- Closes the rear of a keyboard tray, stops pens rolling off and stiffens the board's rear edge.
- Datum: the tray board's underside and rear edge, on the centreline.
- The board is 15 thick. Its rear edge has dowel holes at x = ±160 and pilots for 4 mm screws at x = 0 and ±320, at mid-thickness.
- The tray's two sides run past, 813 apart. Each has a dowel 7.5 up and a clearance hole for a 4 mm screw 23 up, both 7.5 behind the board's edge.
- Free space: 39 behind the board's edge, 64 up to the cabinet's top, 40 down to a rail.
- Load: about half of the tray's 100 N, so 50 N, spread.
- The buyer fits it with a screwdriver. 10,000 a year.

A strip on edge stiffens far better than a wider board would. At 15 x 36 this piece alone would sag 2.0 mm under 50 N over 813, and the board shares the load.

I set it 3 below the board's underside, so it rises 18 above the working surface: enough to stop a pen and low enough to pass well under the top.

It is MDF, ripped, cut to length, bored and painted. Three countersunk holes take screws from behind into the board. Two 6 mm dowel holes in the front face, 12 deep, hold it level meanwhile. Each end has a dowel hole 19 deep and, 15.5 above it, a 2.8 mm pilot for the side's screw. With two fixings at different heights, the joint can't turn.

CAD program (FreeCAD, mm):

```python
"""Tray back. The origin is its middle, 7.5 behind the board's rear edge and 15 above the board's underside; -Y is the front."""

import FreeCAD as App
import Part
from FreeCAD import Vector

BOARD = 15
INSIDE = 868  # between the posts
RAIL_H = 36
TRAY_UP = 3
DOWEL_D = 6
FACE_DEEP = 12
EDGE_DEEP = 19
SLIDE_T = 12
SLIDE_GAP = SLIDE_T + 0.5  # between wall and tray; the slide fits 0.5 more or less
JOINT_SCREW_L = 35
PILOT = {3: 2, 4: 2.8, 7: 5}  # by the wood screw's diameter
SIDES = (-1, 1)
TRAY_W = INSIDE - 2 * SLIDE_GAP - 2 * BOARD
TRAY_MID = TRAY_UP + BOARD / 2 - RAIL_H / 2  # from the middle of the back's height
SIDE_SCREW_Z = 26 - RAIL_H / 2

back = Part.makeBox(TRAY_W, BOARD, RAIL_H, Vector(-TRAY_W / 2, -BOARD / 2, -RAIL_H / 2))
holes = []

# dowels and screws from the tray's sides, in both ends
for s in SIDES:
    inward = Vector(-s, 0, 0)
    holes.append(Part.makeCylinder(DOWEL_D / 2, EDGE_DEEP, Vector(s * TRAY_W / 2, 0, TRAY_MID), inward))
    holes.append(
        Part.makeCylinder(PILOT[4] / 2, JOINT_SCREW_L + 1 - BOARD, Vector(s * TRAY_W / 2, 0, SIDE_SCREW_Z), inward)
    )

# dowels of the tray's board, in the front face
for x in (-160, 160):
    holes.append(Part.makeCylinder(DOWEL_D / 2, FACE_DEEP, Vector(x, -BOARD / 2, TRAY_MID), Vector(0, 1, 0)))

# screws into the tray's board, sunk in the rear face
for x in (-320, 0, 320):
    top = Vector(x, BOARD / 2, TRAY_MID)
    shank = Part.makeCylinder((4 + 0.5) / 2, BOARD, top, Vector(0, -1, 0))
    head = Part.makeCone(4, 0, 4, top, Vector(0, -1, 0))  # 90 degrees
    holes.append(shank.fuse(head))

for hole in holes:
    back = back.cut(hole)

result = back
Part.show(result)
```
